Design the top plate for the raised rear of a robot's cover. It closes an access opening and carries a radio antenna on the highest flat of the body.

Take x from the centre plane and y rearward from the front edge of the cover's flat top. That top is 232 wide and 123 deep. Its opening is 130 × 80, centred at y = 61.5. A 3 mm panel stands against the front edge, and the plate should cover its upper end too. Four posts with M5 threads end under the cover's 2 mm sheet at x = ±85, y = 25 and 95. The antenna has a sealed M12 stud, 14 long, with a 6 mm nut, at x = 90, y = 60, where the cover has a 24 mm hole for the nut.

It sits in rain and snow, carries no other load, and hands brush over it. Quantity: 100 yearly.

It is a flat plate with holes, so laser-cut 5052 sheet with a white powder coat does it without tooling.

I choose 6 mm. The M5 heads then sink flush and still have 3 mm of metal under them. The plate stays flat between its screws without folded edges, and the antenna's 14 mm stud still reaches through plate and nut.

The outline is 232 × 127 with 3 mm corners. It follows the cover's top and runs 4 mm forward of it, which covers the 3 mm panel and overhangs it by 1. That is too little for a drip edge: drops bridge it and run down the panel's face. Four 5.5 mm countersunk holes match the posts, and a 12.5 mm hole takes the antenna's stud.

The laser leaves the outer edges sharp, which can cut a hand that brushes over the plate. So they are broken by 0.5 mm, above and below, before the plate is coated. At the front, the lower break takes half of the 1 mm overhang's underside, and the panel's end stays covered.

The part in CadQuery (millimetres):

```python
"""Lid, in the robot's coordinates: the front edge of the cover's flat top lies at y = 150, and its surface at z = 436."""

import cadquery as cq

CLEAR = {3: 3.4, 4: 4.5, 5: 5.5, 6: 6.6, 8: 9}
HEM_Z = 355
COVER_TOP = 436
STEP_Y = 150
WHITE_T = 6
STEP_T = 3
LID_EDGE = 0.5  # broken after laser cutting, before the coat
HEM_X = 197
REAR_TOP_Y = 273
REAR_TOP_X = HEM_X - (COVER_TOP - HEM_Z)
TOP_ANTENNA, ANTENNA_HOLE = (90, 210), 12.5
COVER_POSTS = [(x, y) for x in (-85, 85) for y in (175, 245)]

front_y = STEP_Y - STEP_T - 1

lid = (
    cq.Workplane("XY", origin=(0, front_y, COVER_TOP))
    .box(2 * REAR_TOP_X, REAR_TOP_Y - front_y, WHITE_T, centered=(True, False, False))
    .edges("|Z")
    .fillet(3)
    .faces("<Z or >Z")
    .edges()
    .chamfer(LID_EDGE)  # hands brush over them
)

# Seats for ISO 10642 screws, and the antenna's hole
lid = (
    lid.faces(">Z")
    .workplane(origin=(0, 0, 0))
    .pushPoints(COVER_POSTS)
    .cskHole(CLEAR[5], 2.24 * 5, 90)
    .pushPoints([TOP_ANTENNA])
    .hole(ANTENNA_HOLE)
)

result = lid
```
